This part closes the rear of a small electric cart's chassis and carries its folding mast. Positions are from the rear axle and the middle plane. It rests on a 6 mm bulkhead whose front face is 70 mm ahead, and on two side plates 284 to 290 mm out. On it stand two 8 mm mast cheeks, inner faces 125.5 mm out, from 62 mm ahead to 140 mm behind, and two hood posts 212 mm out, 92 mm behind. The upright mast's tail, 226 mm wide, passes down behind the part and must stop against it 84.8 mm behind the axle, pressing forward with about 0.8 kN. M5 screws hold a terminal box (feet 76 mm apart lengthwise, centred 16 ahead, 245 left), a mains inlet (64 mm apart lengthwise, 84 behind, 268 right) and an earth lug (60 behind, 205 right). Yearly need: 300.

Everything here meets on one level, so a single flat plate does it: 8 mm S235, laser-cut, which puts the mast's stop edge and all screw holes in one setting.

The plate is 600 mm wide, 10 mm beyond each side plate, which leaves a ledge for the weld. At the rear a notch 234 mm wide takes the mast's tail with 4 mm to spare on each side, and its front edge is the stop at 84.8 mm. The plate runs on to 148 mm beside the notch, so the cheeks stand on it over their full length with 8 mm left for a weld behind them. Outside the cheeks the rear edge tapers forward to 128 mm. Five 5 mm holes take the electrical parts' screws. A window of 85 × 180 mm opens the middle.

The part in CadQuery (millimetres):

```python
"""Deck."""

import math

import cadquery as cq

PLATE = 8
FLOOR_Y = 300
MID_X = -70
DECK_Z = 320
DECK_TOP = DECK_Z + PLATE
JUNCTION_AT, JUNCTION_FEET = (-16, -245), [(-38, 0), (38, 0)]
INLET_AT, INLET_FEET, EARTH_AT = (84, 268), [(-32, 0), (32, 0)], (60, 205)
DECK_FEET = [(x + u, y + v) for (x, y), feet in ((JUNCTION_AT, JUNCTION_FEET), (INLET_AT, INLET_FEET)) for u, v in feet]
FOLD_X = 34
FOLD_Z = 719
MAST_LEAN = 1
MAST_Y = 113
TAIL_X = 78


def both_v(half):
    return half + [(u, -v) for u, v in half[::-1] if v]


def oblong(u0, u1, v0, v1, radius):
    return (
        cq.Workplane("XY")
        .center((u0 + u1) / 2, (v0 + v1) / 2)
        .rect(u1 - u0, v1 - v0)
        .extrude(PLATE)
        .edges("|Z")
        .fillet(radius)
    )


lean = math.radians(MAST_LEAN)
# the mast's tail stands against this edge when it is upright
stop = FOLD_X + (TAIL_X - FOLD_X) * math.cos(lean) + (FOLD_Z - (DECK_TOP - 0.8)) * math.sin(lean)

deck = (
    cq.Workplane("XY")
    .polyline(both_v([(MID_X, FLOOR_Y), (128, FLOOR_Y), (148, MAST_Y + 30), (148, MAST_Y + 4), (stop, MAST_Y + 4)]))
    .close()
    .extrude(PLATE)
    .edges("|Z and (>Y or <Y)")
    .fillet(8)
    .edges("|Z")
    .edges(cq.selectors.BoxSelector((stop - 1, -MAST_Y - 5, -1), (stop + 1, MAST_Y + 5, PLATE + 1)))
    .fillet(3)
    .faces(">Z")
    .workplane(origin=(0, 0, 0))
    .pushPoints(DECK_FEET + [EARTH_AT])
    .hole(5)
    .cut(oblong(-40, 45, -90, 90, 20))
)

result = deck
```
